When a cleaning robot parks on its dock, sprung contacts press up against two of these pads and pass 1.2 A at 20 V, every day for years and often on a damp floor. Taking the middle of the touched face as datum, each pad lies in a 20.3 mm square recess of a plastic plinth that is open toward the front, a cover below leaves a 17 mm square window, and 12.5 mm is free above, where a wire has to be soldered on; 600,000 are needed a year.

The pad needs a flat, hard-wearing face below and a solder point out of the way above. A 20 mm square of 0.4 mm brass fills the recess, and the cover overlaps its edge by 1.5 mm all round, so it can't drop out even if its glue lets go.

A tag 4 mm wide is bent up at the front edge, where the plinth is open, and ends 6 mm above the touched face. The solder joint stays off the plinth that way. The tag's section is 4 × 0.4 = 1.6 mm², so 1.2 A makes less than 1 A/mm² and no heat to speak of.

Brass bends and solders easily but tarnishes in the damp, so the finished pad is nickel plated. At 600,000 a year it is blanked from strip and its tag bent on a multi-slide machine.

The model, in FreeCAD:

```python
"""Charging pad."""

import math

import FreeCAD as App
import Part
from FreeCAD import Vector

PAD_SIZE = 20
PAD_T = 0.4
PAD_TAG = 6

half, r = PAD_SIZE / 2, PAD_T

pad = Part.makeBox(PAD_SIZE, PAD_SIZE, PAD_T, Vector(-half, -half, 0))
corners = [e for e in pad.Edges if e.BoundBox.ZLength > PAD_T / 2]
pad = pad.makeFillet(1, corners)


# A solder tag is bent up at the front edge, which is +Y here.
def point(y, z):
    return Vector(-2, y, z)


def bend(radius):
    """Quarter arc from the flat part of the tag to its upright part."""
    y, z = half + 0.5, r + PAD_T
    d = radius * math.sqrt(0.5)
    return Part.Arc(point(y, z - radius), point(y + d, z - d), point(y + radius, z)).toShape()


inner = half + 0.5 + r
outer = inner + PAD_T
outline = Part.Wire([
    Part.makeLine(point(half - 1, 0), point(half + 0.5, 0)),
    bend(r + PAD_T),
    Part.makeLine(point(outer, r + PAD_T), point(outer, PAD_TAG)),
    Part.makeLine(point(outer, PAD_TAG), point(inner, PAD_TAG)),
    Part.makeLine(point(inner, PAD_TAG), point(inner, r + PAD_T)),
    bend(r),
    Part.makeLine(point(half + 0.5, PAD_T), point(half - 1, PAD_T)),
    Part.makeLine(point(half - 1, PAD_T), point(half - 1, 0)),
])
tag = Part.Face(outline).extrude(Vector(4, 0, 0))

result = pad.fuse(tag).removeSplitter()
Part.show(result)
```
